This wheel passes the mainspring's torque, at most 39 N·mm, from an upright arbor to the lying cylinder of a music box movement. It turns loosely on a 3.94 mm journal; its underside, the datum, rests on a 7 mm boss and on a 2.4 mm pad, 9.4 mm out. It must turn a 12-tooth pinion 3⅓ times a turn: module 0.5, 20°, tip radius 3.7 mm, axis 4.75 mm up, teeth from 9.7 to 11.6 mm out from the arbor. Two sprung pawls, 1 mm wide, push clockwise seen from above along lines 4 mm either side of the axis. Their ends stop 2.3 mm past the centre and 0.93 mm up, and must catch at least every quarter turn. The arbor's 5 mm shoulder hangs at 1.5 mm, and the housing's radius is 10.84 mm. It runs greased; 50,000 a year.

Crown teeth, a ratchet and a hub in one piece suit die casting, so the wheel is zinc with only its 4 mm bore drilled and reamed.

The ratio sets 40 teeth. They stand 1 mm high on a 0.9 mm web, from 9.4 to 10.55 mm out, and mesh 0.85 mm deep with the pinion. Each is 0.75 mm wide at its inner root and 1.35 mm at its outer one, because the flanks must twist to roll on a straight pinion. The load is 39 / 9.7 = 4 N; at a tooth's tip, and with a root only 0.75 mm wide throughout, it would give 4 × 1 × 6 / (1.15 × 0.75²) = 37 MPa.

Four ratchet teeth, 0.45 mm high, catch at every quarter turn. Their straight faces stand square to the pawls. The hub is equally high, so its top at 1.35 mm leaves the arbor 0.15 mm of play. The web's rim tapers for draft, and at 10.63 mm radius clears the housing by 0.2 mm.

CAD program (FreeCAD, mm):

```python
"""Drive wheel. A crown wheel, with the ratchet round its hub."""

import math

import FreeCAD as App
import Part
from FreeCAD import Vector

DRAFT = 1.5
JOURNAL = 4
RATCHET_TEETH, RATCHET_H, HUB_D = 4, 0.45, 6
RATCHET_TOOTH = [(1, -2.38), (1, -2.8), (4.9, -3.9), (5.6, -2.38)]  # its straight face stands square to the pawl
RATCHET_ROUND = 0.3
DRIVE_TEETH, DRIVE_R, DRIVE_T, CROWN_R, CROWN_H = 40, 10.6, 0.9, 9.4, 1
CROWN_ROOT, CROWN_CREST = (0.75, 1.35), (0.4, 0.3)  # a crown tooth's width at its inner and outer end: its flanks twist to roll on the pinion


def crown_section(widths, inset, z):
    inner, outer = CROWN_R + inset, DRIVE_R - 0.05 - inset
    points = [
        Vector(inner, -widths[0] / 2, z),
        Vector(outer, -widths[1] / 2, z),
        Vector(outer, widths[1] / 2, z),
        Vector(inner, widths[0] / 2, z),
    ]
    return Part.makePolygon(points + points[:1])


def ratchet_outline(inset, z):
    """The ratchet tooth, drawn in by inset, with its two outer corners rounded."""
    corners = [Vector(x, y, z) for x, y in RATCHET_TOOTH]
    count = len(corners)
    radius = RATCHET_ROUND - inset
    turns = []
    for i in range(count):
        back = (corners[i - 1] - corners[i]).normalize()
        ahead = (corners[(i + 1) % count] - corners[i]).normalize()
        inward = (back + ahead).normalize()
        half = back.getAngle(ahead) / 2
        corner = corners[i] + inward * (inset / math.sin(half))
        if i < 2:  # the corners at the hub stay sharp
            turns.append([corner])
        else:
            reach = radius / math.tan(half)
            middle = corner + inward * (radius / math.sin(half) - radius)
            turns.append([corner + back * reach, middle, corner + ahead * reach])

    edges = []
    for i, turn in enumerate(turns):
        if len(turn) == 3:
            edges.append(Part.Arc(*turn).toShape())
        edges.append(Part.LineSegment(turn[-1], turns[(i + 1) % count][0]).toShape())
    return Part.Wire(edges)


tooth = Part.makeLoft([
    crown_section(CROWN_ROOT, 0, DRIVE_T),
    crown_section(CROWN_CREST, 0.06, DRIVE_T + CROWN_H),
], True, False)

catch = Part.makeLoft([
    ratchet_outline(0, DRIVE_T),
    ratchet_outline(RATCHET_H * math.tan(math.radians(DRAFT)), DRIVE_T + RATCHET_H),
], True, True)

axis = Vector(0, 0, 1)
catches = [catch.rotated(Vector(0, 0, 0), axis, i * 360 / RATCHET_TEETH) for i in range(RATCHET_TEETH)]
crown = [tooth.rotated(Vector(0, 0, 0), axis, (i + 0.5) * 360 / DRIVE_TEETH) for i in range(DRIVE_TEETH)]

# web and hub, bored for the journal
profile = [
    Vector(JOURNAL / 2, 0, 0),
    Vector(DRIVE_R + 0.03, 0, 0),
    Vector(DRIVE_R, 0, DRIVE_T),
    Vector(HUB_D / 2, 0, DRIVE_T),
    Vector(HUB_D / 2 - 0.05, 0, DRIVE_T + RATCHET_H),
    Vector(JOURNAL / 2, 0, DRIVE_T + RATCHET_H),
]
wheel = Part.Face(Part.makePolygon(profile + profile[:1])).revolve(Vector(0, 0, 0), axis, 360)
wheel = wheel.multiFuse(catches + crown).removeSplitter()

result = wheel
Part.show(result)
```
